A side door on a floor robot swings about an upright axis. This piece is the fixed part of its hinge.

Two door arms turn on M8 shoulder screws, one from above and one from below. The shoulders are 10 mm in diameter and must seat square on your piece at 162 mm and 100 mm above the floor. Their threads are 9 mm long.

The piece is welded to the edge of an 8 mm steel plate that lies between 128 and 136 mm. That edge is 8 mm inboard of the hinge axis. The door weighs up to 1 kg, with its centre 200 mm from the axis. Expect splashes of detergent. We build 2,000 robots a year, with one such door each.

The door's moment is 10 N × 200 mm = 2 N m. Over 62 mm between the seats that is only about 32 N at each screw, so the threads and seats decide the size.

A 16 mm square bar of S235 leaves 4 mm of steel beside an M8 thread, and a 3 mm land round the 10 mm shoulder at the flats. Its flat side lies against the plate's edge for the weld. A round bar would touch on a line.

The bar is sawn to 63 mm, and its ends are faced to 62 mm in the same clamping as the drilling, so that the shoulders seat square to their threads. Each end is drilled 17 mm deep and tapped for 12 mm, which takes the 9 mm thread with room to spare. The middle 28 mm stays solid where the weld is. It is powder coated with the frame, threads and 10 mm seats masked: paint would crush under the shoulders, and the screws would work loose.

The model, in build123d:

```python
"""Door post. Its foot is at z = 0, which lies 100 mm above the floor; the hinge axis is the z axis."""

from build123d import *

CUT = Mode.SUBTRACT
UP = (Align.CENTER, Align.CENTER, Align.MIN)


def rod(plane, d, z0, z1):
    """A cylinder along a plane's z."""
    return Solid.make_cylinder(d / 2, z1 - z0, plane.offset(z0))


DOOR_POST = (16, 100, 162)


def flipped(plane):
    return Plane(plane.origin, plane.x_dir, -plane.z_dir)


side, foot, head = DOOR_POST
with BuildPart() as post:
    Box(side, side, head - foot, align=UP)
    for face in (Plane.XY, flipped(Plane.XY.offset(head - foot))):
        add(rod(face, 8, 0, 12), mode=CUT)
        add(rod(face, 6.8, 0, 17), mode=CUT)

result = post.part
```
